A power transistor on a circuit board loses 0.7 W in still air of up to 50 °C. Its mounting face should stay below 100 °C, and the part that cools it must also hold it upright.

Datum: the board's top face, the plane of the transistor's back, and its centre line.
- The transistor is a fully moulded TO-220, 10 mm wide, reaching from 5.7 to 21.5 mm up. Its 3.2 mm hole is 18.3 mm up, in a tab 2.7 mm thick.
- It is fixed with an M3 × 8 screw and a 0.7 mm lock washer, driven from the transistor's side.
- The board has two 1.9 mm holes for solder pins, 4.1 mm either side of the centre line and 2 mm behind the back plane. The pins are 1.57 mm, knurled to 1.7 mm.
- Room: 8 mm to each side, 9.5 mm behind the plane, 6 mm in front, 30 mm high.
- Yearly need: 2,000.

Extruded 6063-T6 gives a flat seat and fins in one section, and a year's supply is only about 50 m of profile. Each 25 mm length is sawn, drilled, tapped and anodised black to radiate better.

The web is 15 mm wide and 4 mm thick. That gives the screw 4 mm of thread and leaves 1.2 mm of metal on each side of the 1.6 mm pin holes. The screw reaches 4.6 mm in and comes out at the back, so the middle fin is left out and the gap there is 3.7 mm.

Pin holes of 1.5 mm would be too tight: they are 0.07 mm smaller than the pins' plain 1.57 mm, so the whole pin would have to stretch the web, not just its knurl, and it might bend before it is home. At 1.6 mm the plain pin slides in and only the knurl bites, 0.05 mm all round.

Six fins, 1 mm thick and 3.5 mm long, stand behind. Two 4.7 mm wings reach forward beside the transistor. About 22 cm² stays exposed. At 8 W/m²K, 0.7 W raises it by 40 K, to about 90 °C. The other fin gaps are only 1.3 mm and may cool less well, so this has to be measured.

The part in build123d (millimetres):

```python
"""Heat sink. The TO-220 seat is the face y = 0; tap and screw run out into a wider gap between the middle fins."""

from build123d import *

FROM_FLOOR = (Align.CENTER, Align.CENTER, Align.MIN)
SINK_W = 15
SINK_H = 25
SINK_WEB = 4
FIN_T = 1
FIN_L = 3.5
WING_L = 4.7
FINS = 6
SINK_PIN_HOLE = 1.6  # clears the plain 1.57 pin; its 1.7 knurl bites
SINK_PIN_SUNK = 4.3
SWITCH_HOLE = 18.3
SINK_PINS = [(x, SINK_WEB / 2) for x in (-4.1, 4.1)]

with BuildPart() as sink:
    with BuildSketch() as profile:
        Rectangle(SINK_W, SINK_WEB, align=(Align.CENTER, Align.MIN))
        with Locations([(n * (SINK_W - FIN_T) / FINS, 0) for n in range(-FINS // 2, FINS // 2 + 1) if n]):
            Rectangle(FIN_T, SINK_WEB + FIN_L, align=(Align.CENTER, Align.MIN))
        with GridLocations(SINK_W - FIN_T, 0, 2, 1):
            Rectangle(FIN_T, WING_L, align=(Align.CENTER, Align.MAX))
        fillet(profile.vertices(), 0.4)
    extrude(amount=SINK_H)
    with Locations(Location((0, 0, SWITCH_HOLE), (90, 0, 0))):
        Hole(1.5)
    with Locations(SINK_PINS):
        Cylinder(SINK_PIN_HOLE / 2, SINK_PIN_SUNK + 0.6, align=FROM_FLOOR, mode=Mode.SUBTRACT)

result = sink.part
```
